Design the link between a robot's J4 and J5. Datum: the J5 axis; Y toward the drive side, Z toward the tool.

- J4 output: 44 mm across, face at z = −133, six M4 on a 32 mm circle. A 14 mm cable tube stands on the axis.
- Wrist: 60 mm wide, 38 mm radius, turning ±120°.
- J5 reducer: 42 mm nose, flange seated at y = 39, eight M3 on a 49 mm circle.
- Hollow pivot opposite: 38 mm pilot, seated at y = −36.5, four M3 on a 45 mm circle.
- J5 motor: 35 mm square, lying across at z = −81.7 and reaching y = −14.5. Its 37 × 60 mm plate sits at y = 35 and slides 1.5 mm each way.
- Valve block, 30 × 36 × 17 mm, inside.
- Signal connector, for a 12 mm hole at z = −113, and the valves' two outlets at z = −84, all through the wall at x = −40.
- Side covers: on gaskets at y = ±39, four M3 each.
- Harness, on the pivot's side at y = −39: the plugs of J5 and J6, a tie, and a bar with two M3 66 mm apart at z = −101.

Peak torques: J4 44 N m, J5 19 N m; bending at J4 up to 96 N m. The upper arm limits the casting to 60 mm from the J4 axis. 600 a year.

A fork in front and a box behind follow from the neighbours: the wrist turns between two cheeks, and motor, valves and cables fill the space behind. Sand casting in A356 makes both at once. The large side openings carry the core, and later let the motor in and its leads out to the plugs, which lie outside on the pivot's cheek.

The cheeks stand 63 mm apart, 1.5 mm clear of the wrist on each side. On the drive side the cheek is 7.5 mm thick, for the reducer's M3 threads. A slot beside the motor's opening lets the motor in with its leads attached.

The J4 end has a 7 mm floor with a 44 mm pilot. Six M4 at 5 kN hold 6 × 5,000 × 0.15 × 0.016 = 72 N m by friction, against 44. Full bending adds 2 × 96 / (6 × 0.016) = 2 kN to the worst screw, still below its preload.

The part in FreeCAD (millimetres):

```python
"""Forearm."""

import math
import FreeCAD as App
import Part
from FreeCAD import Vector

FOREARM = 300
PITCH = {2: 0.4, 2.5: 0.45, 3: 0.5, 4: 0.7, 5: 0.8, 6: 1, 8: 1.25}
CLEAR = {2.5: 2.9, 3: 3.4, 4: 4.5, 5: 5.5, 6: 6.6, 8: 9}
LEAD = 0.5
R4 = {"length": 37, "out": 44, "out_pcd": 32, "out_count": 6, "out_screw": 4}
R5 = {"flange_to": 4, "pcd": 49, "count": 8, "nose": 42}
R4_PIN_D, R4_PIN_PCD, R4_PIN_ANGLES = 4, 32, [30]
CLOCK_D, CLOCK_ANGLE = 3, 20
ZERO_D = 4
ZERO5 = 32
BELT5 = {"length": 231, "small": (20, 3), "large": (25, 3)}  # pulleys: teeth, pitch
SLOTTED = 1.5  # the motor plates slide so far each way: in to take the belt, then out under a spring balance before they are tightened


class Hub(tuple):
    """In an outline: a round end about this centre; a plain triple is a corner with its radius."""


SLEEVE4_SEAT = 14
TIE_EYE = 4.5
TIES = {"Plug tie": 23, "Harness tie 6": 6}
BAR_Z = -101
BAR_SPAN = 66
J5_PLUGS, J6_PLUGS, WRIST_TIE = (-16.5, -57, 180), (16.5, -57, 0), (16, -30, 0)
R4_Z = 130
FOREARM_END, FOREARM_SEAT, FOREARM_SEAM, FORK_IN, FORK_FLOOR = -135, -126, 39, 31.5, -52
FOREARM_SIDE = [(41.5, FOREARM_END - 2, 1), Hub((0, 0, 40)), (-41.5, FOREARM_END - 2, 1)]
FOREARM_FORK = [(-60, -73, 2), (-25, FORK_FLOOR, 8), (25, FORK_FLOOR, 8), (60, -73, 2), (60, 60, 2), (-60, 60, 2)]
FOREARM_ROOM = [(-35.5, FOREARM_SEAT + 1.5, 6), (35.5, FOREARM_SEAT + 1.5, 6), (35.5, -64, 4), (23, -57, 6), (-23, -57, 6), (-35.5, -64, 4)]
FOREARM_WALLS, FOREARM_WINDOW, M5_Y, R5_Y = (-33, 28), (0, -94, 56, 60), 35, 43
FOREARM_SCREWS = [(x * s, z) for x, z in ((34.5, -120), (25, 22)) for s in (-1, 1)]
FORK_HATCH = 41
FORK_SCREWS = [(x, y) for x in (-17.5, 17.5) for y in (-22, 22)]
PORT_FACE, PORT_PANEL, SIGNAL_Z, PORT_Z, PORT_Y, VALVE_SCREWS = -40, (-96, 44, 58), -113, -84, 9, [(0, -97), (0, -71)]
LEAD_SLOT = (14, 34)  # lets the J5 motor in with its leads bent at three diameters: width, and reach from the motor's axis
T5 = {"d": 52, "pcd": 45, "count": 4, "pilot": 38, "seat": 36.5}


def way(degrees):
    return Vector(math.cos(math.radians(degrees)), math.sin(math.radians(degrees)), 0)


def polar(pcd, angles):
    return [(way(angle).x * pcd / 2, way(angle).y * pcd / 2) for angle in angles]


def ring(pcd, count, phase=0):
    return polar(pcd, [phase + 360 * k / count for k in range(count)])


def frame(origin, x_dir, z_dir):
    return App.Placement(origin, App.Rotation(x_dir, z_dir.cross(x_dir), z_dir, "ZXY"))


def on_z(z, spots=((0, 0),), up=1):
    """Places on a face that looks along +Z or -Z; each has its own Z pointing out of the metal."""
    return [frame(Vector(x, y, z), Vector(1, 0, 0), Vector(0, 0, up)) for x, y in spots]


def on_y(y, spots=((0, 0),), up=1):
    return [frame(Vector(x, y, z), Vector(1, 0, 0), Vector(0, up, 0)) for x, z in spots]


def on_x(x, spots=((0, 0),), up=1):
    return [frame(Vector(x, y, z), Vector(0, 1, 0), Vector(up, 0, 0)) for y, z in spots]


def under(at, places):
    return [at * place for place in places]


def spot(x, y, turned=0):
    return App.Placement(Vector(x, y, 0), App.Rotation(Vector(0, 0, 1), turned))


def outline(nodes, inset=0):
    """A closed outline of lines and arcs, anticlockwise through hubs and rounded corners, drawn inset."""
    reach = [p[2] if isinstance(p, Hub) else 0 for p in nodes]
    sides, arcs = [], []
    for k, a in enumerate(nodes):
        n = (k + 1) % len(nodes)
        span = Vector(nodes[n][0] - a[0], nodes[n][1] - a[1], 0)
        angle = math.degrees(math.atan2(span.y, span.x) - math.acos((reach[k] - reach[n]) / span.Length))
        sides.append((angle, way(angle).dot(Vector(a[0], a[1], 0)) + reach[k] - inset))
    for p, (a, c), (b, d) in zip(nodes, sides[-1:] + sides, sides):
        turn = (b - a) % 360
        if isinstance(p, Hub):
            centre, r = Vector(p[0], p[1], 0), p[2] - inset
        else:
            turn -= 360 * (turn > 180)
            r = max(p[2] - inset, 1) if turn > 0 else -p[2] - inset
            m, n = way(a), way(b)
            det = m.cross(n).z
            centre = Vector(((c - r) * n.y - (d - r) * m.y) / det, ((d - r) * m.x - (c - r) * n.x) / det, 0)
        arcs.append([centre + way(a + turn * t) * r for t in (0, 0.5, 1)])
    edges = []
    for a, b in zip(arcs, arcs[1:] + arcs[:1]):
        edges += [Part.Arc(*a).toShape(), Part.LineSegment(a[2], b[0]).toShape()]
    return Part.Face(Part.Wire(edges))


def rounded(x, y, width, height, r):
    return [(x + i * width / 2, y + j * height / 2, r) for i, j in ((-1, -1), (1, -1), (1, 1), (-1, 1))]


def upright(face, y=0):
    """A flat figure in (x, z), stood up at y."""
    return face.transformed(on_y(y, up=-1)[0].toMatrix())


def across(face, y0, y1):
    return upright(face, y0).extrude(Vector(0, y1 - y0, 0))


def along(face, z0, z1):
    return face.translated(Vector(0, 0, z0)).extrude(Vector(0, 0, z1 - z0))


def slab(nodes, levels):
    """The side outline, drawn in by so much at each (y, inset)."""
    return Part.makeLoft([upright(outline(nodes, inset), y).OuterWire for y, inset in levels], True, True)


def hole(places, section):
    points = [Vector(x, 0, z) for x, z in section]
    face = Part.Face(Part.makePolygon(points + points[:1]))
    tool = face.revolve(Vector(0, 0, 0), Vector(0, 0, 1), 360)
    return [tool.transformed(at.toMatrix()) for at in places]


def drill(places, d, depth):
    """Holes through a wall of that depth, with the drill's run-out."""
    depth += 0.3
    return hole(places, [(0, 0), (0, -depth - 0.3 * d), (d / 2, -depth), (d / 2, 0)])


def tap(places, size, depth, through=False):
    """Metric threads, drilled two pitches deeper; in a through hole the tap runs two pitches past the wall."""
    depth += 2.2 * PITCH[size] * through
    core, end = round(size - PITCH[size], 1) / 2, depth + 2 * PITCH[size]
    return hole(places, [(0, 0), (0, -end - 0.6 * core), (core, -end), (core, -depth), (size / 2, -depth), (size / 2, 0)])


def ream(places, d, depth):
    """H7 through holes for dowels and bushes."""
    return hole(places, [(0, 0), (0, -depth), (d / 2, -depth), (d / 2, 0)])


def seat(places, d, depth, lead=LEAD):
    """H7 bores for bearings and pilots, with their lead-in."""
    return hole(places, [(0, 0), (0, -depth), (d / 2, -depth), (d / 2, -lead), (d / 2 + lead, 0)])


def recess(places, d, depth):
    """Round clearance pockets."""
    return hole(places, [(0, 0), (0, -depth), (d / 2, -depth), (d / 2, 0)])


def rod_y(d, y0, y1):
    return Part.makeCylinder(d / 2, y1 - y0, Vector(0, y0, 0), Vector(0, 1, 0))


def centres(belt):
    """The distance between the pulleys that a stock belt gives."""
    small, large = (teeth * pitch / math.pi for teeth, pitch in (belt["small"], belt["large"]))
    free = belt["length"] - math.pi * (small + large) / 2
    return (free + math.sqrt(free ** 2 - 2 * (large - small) ** 2)) / 4


def tie_threads(face, *ties):
    """The places of the screws of these ties, each given as (name, where)."""
    return [face * spot(*where) * spot(TIES[name] / 2 + TIE_EYE, 0) for name, where in ties]


R5_AT, M5_AT = on_y(R5_Y, up=-1)[0], on_y(M5_Y, [(0, -centres(BELT5))])[0] * spot(0, 0, -90)
M5_PLATE_SCREWS = [(x, y) for x in (-9, 9) for y in (-25, 25)]
M5_PLATE = rounded(0, 0, 37, 60, 5)
CHEEK_AT = on_y(-FOREARM_SEAM, up=-1)[0]


def bar_screws(z=0):
    return [(side * BAR_SPAN / 2, z) for side in (-1, 1)]


def forearm_skin():
    body = slab(FOREARM_SIDE, [(-FOREARM_SEAM, 1), (0, 0), (FOREARM_SEAM, 1)])
    return body.common(Part.makeBox(120, 120, 60 - FOREARM_END, Vector(-60, -60, FOREARM_END)))


def forearm_fork():
    return slab(FOREARM_FORK, [(-FORK_IN, 2), (2 - FORK_IN, 0), (FORK_IN - 2, 0), (FORK_IN, 2)])


def forearm_room():
    room = across(outline(FOREARM_ROOM), *FOREARM_WALLS)
    width, reach = LEAD_SLOT
    slot = across(outline(rounded(0, -centres(BELT5) - reach / 2, width, reach, 5)), 20, 55)
    return room.fuse([
        slot,
        across(outline(rounded(*FOREARM_WINDOW, 6)), -55, -20),
        across(outline(rounded(0, -centres(BELT5), 37.5, 39, 5)), 20, 55),
        Part.makeCylinder(FORK_HATCH / 2, 20, Vector(0, 0, -65)),
        rod_y(T5["pilot"] - 5, -55, 0),
        rod_y(R5["nose"] - 5, 0, 55),
    ])


def forearm_screw_face():
    return outline(rounded(0, FOREARM_SEAT + 8, 52, 16, 5.8))


def forearm_plate_recess():
    return along(outline(M5_PLATE, -SLOTTED - 0.5), 0, 10).transformed(M5_AT.toMatrix())


def make_forearm():
    face = R4_Z + R4["length"] - FOREARM
    forearm = forearm_skin()
    forearm = forearm.cut(forearm_fork())
    forearm = forearm.cut(forearm_room())
    forearm = forearm.cut(forearm_plate_recess())
    forearm = forearm.cut(across(forearm_screw_face(), -FOREARM_SEAM, R4["out"] / 2))
    forearm = forearm.cut(seat(on_z(FOREARM_END, up=-1), R4["out"], face - FOREARM_END))
    forearm = forearm.cut(seat(on_z(face, up=-1), SLEEVE4_SEAT, FOREARM_SEAT - face, lead=0.3))
    forearm = forearm.cut(drill(on_z(face, ring(R4["out_pcd"], R4["out_count"]), -1), CLEAR[R4["out_screw"]], FOREARM_SEAT - face))
    forearm = forearm.cut(ream(on_z(face, polar(R4_PIN_PCD, R4_PIN_ANGLES), -1), R4_PIN_D, FOREARM_SEAT - face))
    forearm = forearm.cut(tap(on_z(FORK_FLOOR, FORK_SCREWS), 3, 6, through=True))
    forearm = forearm.cut(recess([CHEEK_AT], T5["d"] + 1, FOREARM_SEAM - T5["seat"]))
    clock = on_z(R5["flange_to"], polar(R5["pcd"], [CLOCK_ANGLE]), -1)
    forearm = forearm.cut(ream(under(R5_AT, clock), CLOCK_D, FOREARM_SEAM - FORK_IN))
    forearm = forearm.cut(ream(under(CHEEK_AT, on_z(0, [(-ZERO5, 0)])), ZERO_D, FOREARM_SEAM - FORK_IN))
    forearm = forearm.cut(tap(tie_threads(CHEEK_AT, ("Plug tie", J5_PLUGS), ("Plug tie", J6_PLUGS), ("Harness tie 6", WRIST_TIE)), 3, 4.8))
    forearm = forearm.cut(tap(under(CHEEK_AT, on_z(0, bar_screws(BAR_Z))), 3, FOREARM_SEAM + FOREARM_WALLS[0], through=True))
    for side, pilot, y, spots in (
        (1, R5["nose"], FOREARM_SEAM, ring(R5["pcd"], R5["count"])),
        (-1, T5["pilot"], T5["seat"], ring(T5["pcd"], T5["count"])),
    ):
        forearm = forearm.cut(seat(on_y(side * y, up=side), pilot, y - FORK_IN))
        forearm = forearm.cut(tap(on_y(side * y, spots, side), 3, y - FORK_IN, through=True))
        forearm = forearm.cut(tap(on_y(side * FOREARM_SEAM, FOREARM_SCREWS[:2], side), 3, 5.5))
        forearm = forearm.cut(tap(on_y(side * FOREARM_SEAM, FOREARM_SCREWS[2:], side), 3, FOREARM_SEAM - FORK_IN, through=True))
    forearm = forearm.cut(tap(under(M5_AT, on_z(0, M5_PLATE_SCREWS)), 3, M5_Y - FOREARM_WALLS[1], through=True))
    panel = along(outline(rounded(0, *PORT_PANEL, 6)), -50, PORT_FACE)
    forearm = forearm.cut(panel.transformed(on_x(0)[0].toMatrix()))
    wall = FOREARM_ROOM[0][0] - PORT_FACE
    forearm = forearm.cut(ream(on_x(PORT_FACE, [(0, SIGNAL_Z)], -1), 12, wall))
    forearm = forearm.cut(drill(on_x(PORT_FACE, [(-PORT_Y, PORT_Z), (PORT_Y, PORT_Z)], -1), 9, wall))
    forearm = forearm.cut(drill(on_x(PORT_FACE, VALVE_SCREWS, -1), CLEAR[3], wall))
    return forearm.removeSplitter()


result = make_forearm()
Part.show(result)
```
